The shaft of a small servo motor for a robot's joints. Positions are in mm from the motor's mounting face, outwards positive.

- Pulley, bore 10: from 11 to 31. Belt pull up to 150 N at 25.
- Bearing 6000, bore 10, inner ring 15.1 outside: from -2 to -10.
- Rotor, bore 26, bonded on: from -14 to -32. It must be located endways.
- Bearing 608, bore 8: from -39 to -46.
- Brake hub, bore 6, with a 2 mm keyway: from -50 to -58; 0.5 Nm.
- Holder of the encoder's magnet, bore 6.1: from -60 to -66, where the shaft ends.
- Peak torque: 1.2 Nm.
- Rotor and bearings must run true to each other.
- 60 a year.

Everything sits on one axis and the diameters fall away from the rotor in both directions, so each piece slides on from its own end. That is a turned part, in C45.

The rotor's seat is 25.97 mm, which leaves 0.03 mm for adhesive, and a 28 mm collar locates it. The bearing seats are 10.008 and 8.006 mm, for a light press. Beyond the front bearing the shaft drops to 9.98, so bearing and pulley slide over it easily. The bearing's shoulder is 14 mm, under the ring's 15.1, and touches no seal.

Belt pull bends the shaft most at the front bearing's middle, at -6: 150 N x 31 mm on the 10.008 mm seat is 47 MPa.

The brake needs a milled key seat, 8 x 2 mm and 1.2 deep. At 0.5 Nm the key carries about 170 N.

The model, in FreeCAD:

```python
"""Motor shaft."""

import FreeCAD as App
import Part
from FreeCAD import Vector

FORE = Vector(0, -1, 0)
SERVO_SHAFT_OUT = 34
STATOR_Z = -16
SHIELD_Z = -42
BRAKE_Z = -50
SHAFT_END = -66
FRAMELESS_STACK = 14  # length of the lamination stack
FRAMELESS_BORE = 26  # rotor's bore
BRAKE_HL = 8  # hub's length


def turned(*corners):
    """Revolves a half section of (r, z) corners about z."""
    points = [Vector(r, 0, z) for r, z in corners]
    section = Part.Face(Part.makePolygon(points + points[:1]))
    return section.revolve(Vector(0, 0, 0), Vector(0, 0, 1), 360)


def slot(centre, length, width):
    """A face with round ends, long in z, in the plane y = centre.y."""
    r = width / 2
    h = length / 2 - r
    a = centre + Vector(r, 0, -h)
    b = centre + Vector(r, 0, h)
    c = centre + Vector(-r, 0, h)
    d = centre + Vector(-r, 0, -h)
    edges = [
        Part.LineSegment(a, b).toShape(),
        Part.Arc(b, centre + Vector(0, 0, h + r), c).toShape(),
        Part.LineSegment(c, d).toShape(),
        Part.Arc(d, centre + Vector(0, 0, -h - r), a).toShape(),
    ]
    return Part.Face(Part.Wire(edges))


def make_motor_shaft():
    rotor = FRAMELESS_BORE / 2 - 0.015
    top, low = STATOR_Z + 2, STATOR_Z - FRAMELESS_STACK - 2
    shaft = turned(
        (0, SERVO_SHAFT_OUT),
        (4.99 - 0.5, SERVO_SHAFT_OUT),
        (4.99, SERVO_SHAFT_OUT - 0.5),
        (4.99, 0),
        (5.004, -1),
        (5.004, -10),
        (7, -10),
        (7, top + 2),
        (14 - 0.3, top + 2),
        (14, top + 2 - 0.3),
        (14, top),
        (rotor, top),
        (rotor, low + 0.5),
        (rotor - 0.5, low),
        (6, low),
        (6, SHIELD_Z + 3),
        (4.003, SHIELD_Z + 3),
        (4.003, SHIELD_Z - 5 + 0.3),
        (4.003 - 0.3, SHIELD_Z - 5),
        (2.995, SHIELD_Z - 5),
        (2.995, SHAFT_END + 0.3),
        (2.995 - 0.3, SHAFT_END),
        (0, SHAFT_END),
    )
    # key seat, DIN 6885
    key_seat = slot(Vector(0, 3, BRAKE_Z - BRAKE_HL / 2), 8, 2).extrude(FORE * 1.2)
    return shaft.cut(key_seat)


result = make_motor_shaft()
Part.show(result)
```
